- Closes the top of one horn of a welded cradle, and gives the crane a place to lift it.
- Datum: the axis of a disc 2,000 across that turns between the horns.
- The horn's two upright plates are each 20 thick, with their outer faces 260 apart. Their tops lie 60 below the axis.
- The horn's outer corner is 1,210 from the axis, measured sideways.
- The disc must not be touched.
- The cradle weighs about 1,650 kg and hangs on two M24 eye bolts, one in each horn.
- Indoors; 20 a year.

Each eye bolt lifts 8.1 kN. The cap spans 220 between the two plates. If it were only simply supported, 8.1 kN in the middle would give 0.45 kN m. A plate 20 thick and 185 wide, less the 24 hole, sees 42 N/mm² from that, so S235 does.

It is a plain laser-cut rectangle. It covers the full 260 across both plates, so that it can be welded to each. Inward it stops 1,025 from the axis, 25 clear of the disc's rim.

The M24 thread lies midway between the plates and 60 from the outer edge, so both plates share the pull. It goes right through.

CAD program (CadQuery, mm):

```python
"""Horn cap. The origin is the horn's outer corner at the plates' tops, midway between the plates; y points away from the disc, z up. The disc's axis lies along x, at y = -HORN_Y and z = 60."""

from math import radians, tan
import cadquery as cq

CRADLE_D = 260
CRADLE_W = 3070
CRADLE_T = 20
SHOULDER_Z = 1355
SHOULDER_LEAN = 19
HORN_Z = 2300
HORN_Y = CRADLE_W / 2 - (HORN_Z - SHOULDER_Z) * tan(radians(SHOULDER_LEAN))
SEAT_R = 1025

cap = (
    cq.Workplane("XY", origin=(0, SEAT_R - HORN_Y, 0))
    .box(CRADLE_D, HORN_Y - SEAT_R, CRADLE_T, centered=(True, False, False))
    .faces(">Z")
    .workplane(origin=(0, -60, 0))
    .hole(24)  # for an eye bolt
)

result = cap
```
